The lifting column of a palletizing robot is a welded steel tube, 190 mm square. This part joins one of its faces to the linear guide. Heights are from the column's lower end, widths from its centreline.

- Four rail carriages, each 48 wide and 84 mm long, are centred at ±132 mm and at heights −76 and +120 mm. Each takes four M6 × 18 screws on a 35 × 35 mm square, with threads 8 mm deep. The screws go in from the column's side.
- The carriages' seats must lie in one plane after the part is joined to the column.
- At the ends of travel, rubber buffers meet the part from below at −118 mm, ±60 mm from the centreline, and a steel stop meets it from above at +154 mm.
- The arm's peak moment is 1,500 N·m.
- Dry, inside a cabinet. 300 a year.

The lower carriages sit below the column's end, so the plate bends there. The moment gives 1,500 / 0.196 = 7.65 kN on that pair, 76 mm below the column: 582 N·m. A section 330 mm wide and 11.5 mm thick has 7,270 mm³, so the stress is about 80 MPa, well inside S235.

Welding to the column pulls the plate out of flat. It is therefore laser cut from 12 mm plate, welded, and then ground by 0.5 mm to bring all four seats into one plane. The sixteen 6.6 mm holes are drilled after welding as well. Through 11.5 mm, an M6 × 18 screw enters the carriage by 6.5 mm and doesn't bottom.

The inner holes are 114.5 mm from the centreline, which leaves 14.5 mm between a screw head and the column's side for the key. The height is 272 mm, so the plate's own edges meet the buffers and the stop.

The model, in CadQuery:

```python
"""Saddle. y runs up, and the column's lower end is at y = 453. The carriages sit on the face z = 0, and the column is welded to the face z = 11.5."""

import cadquery as cq

CLEAR = {3: 3.4, 4: 4.5, 5: 5.5, 6: 6.6, 8: 9, 10: 11, 12: 13.5}
GROUND = 0.5  # comes off a welded plate's face
SADDLE_HALF = 165
SADDLE_Z = (335, 607)
SADDLE_T = 12 - GROUND
RAIL_X = 132  # size 25 profile rail
BLOCK_HOLES = 17.5
BLOCK_Z = (377, 573)
SIDES = (-1, 1)


def corners(x, y, at=(0, 0)):
    return [(at[0] + sx * x, at[1] + sy * y) for sx, sy in ((1, 1), (-1, 1), (-1, -1), (1, -1))]


BLOCKS_AT = [(s * RAIL_X, z) for s in SIDES for z in BLOCK_Z]


def saddle_holes():
    return [p for at in BLOCKS_AT for p in corners(BLOCK_HOLES, BLOCK_HOLES, at)]


result = (
    cq.Workplane("XY")
    .center(0, sum(SADDLE_Z) / 2)
    .rect(2 * SADDLE_HALF, SADDLE_Z[1] - SADDLE_Z[0])
    .extrude(SADDLE_T)
    .edges("|Z")
    .fillet(6)
    .faces(">Z")
    .workplane(origin=(0, 0, SADDLE_T))
    .pushPoints(saddle_holes())
    .hole(CLEAR[6])
)
```
